- Pulls a pinion onto a motor shaft and keeps it against the shaft's shoulder.
- Datum: the outer face of a hardened washer on the pinion's tip, 13 mm bore, 19 mm across.
- Behind the datum: a 13 mm hole through the pinion, then the shaft end at 59 mm with an M12 thread 25 mm deep.
- Ahead of the datum: a clear passage in the reducer, 25 mm across and 80 mm long. The tool comes in along the axis.
- Required pull: at least 12 kN, so that the pinion stays seated under reversing torque.
- Turns at up to 3000 rpm in gearbox grease.
- Yearly need: 3,000.

No standard screw has this head, so the bolt is turned from tempered 42CrMo4 bar, tumbled and blackened.

The shank is 80 mm long under the collar: 59 mm to reach the shaft and 21 mm into its thread, short of the 25 mm bottom. Only the last 30 mm are threaded. Tightened to 35 N m, an M12 pulls about 35 / (0.2 × 0.012) = 14.6 kN, above the 12 kN asked. That is 173 MPa in the thread.

The collar is 17 mm across and 13 mm high. It presses on the washer with about 190 MPa, which is why the washer is hardened.

A stem 11 mm across rises to 58 mm above the washer, with a fine groove near its top. The 6 mm hexagon socket is broached in its end, over a drilled hole that takes the chips. At the groove, 35 N m twists the wall with about 220 MPa, which tempered steel allows.

The model, in CadQuery:

```python
"""Draw bolt."""

import math
import cadquery as cq

ROOT_R = 0.5
BOLT_M = 12
BOLT_L = 80
COLLAR_D, COLLAR_H, STEM_D, STEM_TOP = 17, 13, 11, 58
STEM_GROOVE = (10.2, STEM_TOP - 5, 1)  # root, lower edge, width
SOCKET_AF, SOCKET_DEPTH = 6, 6
STEM_EDGE, STEM_ROOT_R = 0.8, 0.8
COLLAR_TOP_EDGE, COLLAR_BOTTOM_EDGE = 1, 0.3
BOLT_EDGE = 1.3


def bore_hole(d, depth, z, point=118):
    """A drilled hole, d across and depth deep below the level z, ending in the drill's point."""
    tip = d / 2 / math.tan(math.radians(point / 2))
    return (
        cq.Workplane("XZ")
        .polyline([(0, z), (d / 2, z), (d / 2, z - depth), (0, z - depth - tip)])
        .close()
        .revolve(360, (0, 0, 0), (0, 1, 0))
    )


# The half section between the turned contour and the axis
body = (
    cq.Workplane("XZ")
    .moveTo(0, STEM_TOP)
    .lineTo(STEM_D / 2 - STEM_EDGE, STEM_TOP)
    .lineTo(STEM_D / 2, STEM_TOP - STEM_EDGE)
    .lineTo(STEM_D / 2, COLLAR_H + STEM_ROOT_R)
    .tangentArcPoint((STEM_D / 2 + STEM_ROOT_R, COLLAR_H), relative=False)
    .lineTo(COLLAR_D / 2 - COLLAR_TOP_EDGE, COLLAR_H)
    .lineTo(COLLAR_D / 2, COLLAR_H - COLLAR_TOP_EDGE)
    .lineTo(COLLAR_D / 2, COLLAR_BOTTOM_EDGE)
    .lineTo(COLLAR_D / 2 - COLLAR_BOTTOM_EDGE, 0)
    .lineTo(BOLT_M / 2 + ROOT_R, 0)
    .tangentArcPoint((BOLT_M / 2, -ROOT_R), relative=False)
    .lineTo(BOLT_M / 2, -BOLT_L + BOLT_EDGE)
    .lineTo(BOLT_M / 2 - BOLT_EDGE, -BOLT_L)
    .lineTo(0, -BOLT_L)
    .close()
    .revolve(360, (0, 0, 0), (0, 1, 0))
)

groove = (
    cq.Workplane("XY", origin=(0, 0, STEM_GROOVE[1]))
    .circle(STEM_D / 2)
    .circle(STEM_GROOVE[0] / 2)
    .extrude(STEM_GROOVE[2])
)

socket = (
    cq.Workplane("XY", origin=(0, 0, STEM_TOP))
    .polygon(6, (SOCKET_AF + 0.1) / math.cos(math.radians(30)))
    .extrude(-SOCKET_DEPTH)
)

result = (
    body.cut(groove)
    .cut(bore_hole(SOCKET_AF, SOCKET_DEPTH + 2, STEM_TOP, point=140))
    .cut(socket)
)
```
